- Keeps two thrust bearings in their support at the foot of a ball screw, in a lift for wafer cassettes.
- Datum: the support's face, and the screw's axis.
- Support: its face reaches 21 to each side, 18 above and 30 below the axis. It has a 26 bore and four M3 threads on a 26 square.
- Bearings: the outer ring ends 2 below the face. Only its rim, from 21.2 diameter outward, may be pressed; the seal lies inside that.
- The ball screw, 12 in diameter, turns through the middle at 750 rpm.
- Room: at the bottom of travel the ball nut's screw heads stop 12 above the face.
- Load: up to 330 N outward, when the drive pushes the carriage on to its lower bumper.
- The rings must be clamped without play.
- Filtered air, 18 to 28 °C. Make 150 a year.

To clamp the rings, the cap has to reach them before it reaches the support. Its spigot is 2.3 long and the ring lies 2 deep, so 0.3 stays open under the flange and the screws' force goes into the bearings.

The spigot is 25.9 across, which centres it in the 26 bore. A 22 hole runs through the cap. It leaves a rim almost 2 wide that presses on the outer ring alone, clear of the seal, and 5 all round the turning screw.

The flange is 36 square, flush with the support's top, and 4 thick. With M3 heads 3 high the stack ends 7.3 above the face, well short of the nut's screws at 12. The 330 N puts about 83 N on each screw.

It is milled from C45 flat bar in two set-ups and blackened.

The model, in FreeCAD:

```python
"""Bearing cap. z = 0 is the flange's underside, 0.3 outside the support's face; +z points away from the support."""

import FreeCAD as App
import Part
from FreeCAD import Vector

CLEAR = {2: 2.4, 2.5: 2.9, 3: 3.4, 4: 4.5, 5: 5.5, 6: 6.6}
CORNERS = [(a, b) for a in (-1, 1) for b in (-1, 1)]
THRUST_BEARING = (10, 26, 8)
CAP_T, CAP_W, CAP_R, CAP_SCREW_PITCH, CAP_BORE, CAP_SPIGOT = 4, 36, 3, 26, 22, 2.3
CAP_SCREWS = [(a * CAP_SCREW_PITCH / 2, b * CAP_SCREW_PITCH / 2) for a, b in CORNERS]


def rod(d, low, high, x=0, y=0):
    return Part.makeCylinder(d / 2, high - low, Vector(x, y, low))


cap = Part.makeBox(CAP_W, CAP_W, CAP_T, Vector(-CAP_W / 2, -CAP_W / 2, 0))
cap = cap.makeFillet(CAP_R, [e for e in cap.Edges if e.BoundBox.ZLength > CAP_T / 2])
cap = cap.fuse(rod(THRUST_BEARING[1] - 0.1, -CAP_SPIGOT, 0)).removeSplitter()
cap = cap.cut([rod(CLEAR[3], 0, CAP_T, x, y) for x, y in CAP_SCREWS])
cap = cap.cut(rod(CAP_BORE, -CAP_SPIGOT, CAP_T))

result = cap
Part.show(result)
```
